Each pole of our 75 A circuit breaker trips on a short circuit when its current pulls in a hinged steel armature. Design the fixed part that pulls it. It must hold off at 700 A and trip within 0.2 s from 1,250 A.

Distances run out from the load strap's upright copper face, heights from the underside of its foot.

- Upright: 14 mm wide, flat from 3.8 to 15.1 mm high. The part sits here.
- Bimetal carrying the current: 8 mm wide, 2.3 to 3.5 mm out. Don't touch it.
- Armature pivot, carried by this part: pin 2 x 16 mm, 6.4 mm out, 21 mm high.
- Armature: inner face 6.5 mm out at rest; stops here after 8°. Pole plate 12.2 mm wide, 4 to 11.7 mm high. Above it, a bridge bends at 0.8 mm inside radius into ears 12.76 mm apart.
- Return spring: 27 N·mm.
- Sleeved braid, 8.7 mm wide, passing just over the pin.

Service is -25 to 70 °C; 600,000 a year.

The current must magnetise a steel loop that the armature closes, so the part is a U-channel round the bimetal. Low-carbon DC01 carries the flux well and bends easily; a progressive die forms it from 1.52 mm sheet.

At 12.2 mm wide it leaves 0.28 mm to each armature ear. Inside, 9.16 mm leaves 0.58 mm beside the bimetal and 0.23 mm beside the braid. The web starts 4 mm up, just above the strap's bend, so it lies flat for brazing.

The pole faces lean 8°, so the armature lands flat on them. The open gap runs from 1.3 mm at the top of the pole plate to 2.4 mm at its foot. Higher up, the faces step back 0.3 mm, because the armature's bend fillets stand 0.19 mm proud there.

Two ears hold the pin in 1.97 mm reamed holes, a press fit, with at least 1.7 mm of steel around them. First lift is estimated at 770 A and a sure trip at 1,110 A, both still to be tested.

The part in OpenSCAD (millimetres):

```openscad
// Magnet yoke, in the breaker's coordinates: the load strap's copper face lies at x = 43
// and the underside of its foot at z = 5. Distances out from the strap run toward -x.

$fn = 96;

PLATE_T = 1.52;
ARMATURE_AT = [36.6, 26];
ARMATURE_TURN = 8;
ARMATURE_PIN = 2;
GRIP = 0.03;
STRAP_LEG_X = 43;
MAGNET_W = 12.2;
TIGHT_R = 0.8;
ARMATURE_X = 35;
MAGNET_TIPS = 33;
eps = 0.01;

function turned(point, angle) = [
    point.x * cos(angle) - point.y * sin(angle),
    point.x * sin(angle) + point.y * cos(angle)
];

// A U's filled outline, open side at tips, with its two web corners rounded.
module u_shape(width, tips, web, r) {
    hull() {
        translate([tips, -width / 2]) square([1, width]);
        for (side = [-1, 1])
            translate([web - r, side * (width / 2 - r)]) circle(r);
    }
}

// Section of sheet bent to a U whose web's outer face lies at web.
module channel(width, thickness, web, tips, radius) {
    difference() {
        u_shape(width, tips, web, radius + thickness);
        u_shape(width - 2 * thickness, tips - eps, web - thickness, radius);
    }
}

// A polygon with all its corners rounded, inner and outer.
module outline(corners, r) {
    offset(r = r) offset(r = -2 * r) offset(delta = r) polygon(corners);
}

pole = [for (p = [[0.3, -2.8], [0.3, -8], [0, -9], [0, -17.2]])
    ARMATURE_AT + turned([ARMATURE_X + PLATE_T - ARMATURE_AT.x + p[0], p[1]], ARMATURE_TURN)];

module magnet() {
    intersection() {
        linear_extrude(60, center = true)
            channel(MAGNET_W, PLATE_T, STRAP_LEG_X, MAGNET_TIPS, TIGHT_R);
        rotate([90, 0, 0])
            linear_extrude(2 * MAGNET_W, center = true)
                difference() {
                    outline(concat(pole, [
                        [45, pole[3].y], [45, 22.4], [39.4, 22.4], [39.4, 28.7],
                        [33.9, 28.7], [33.9, pole[0].y]
                    ]), r = 0.4);
                    translate(ARMATURE_AT) circle((ARMATURE_PIN - GRIP) / 2);
                }
    }
}

magnet();
```
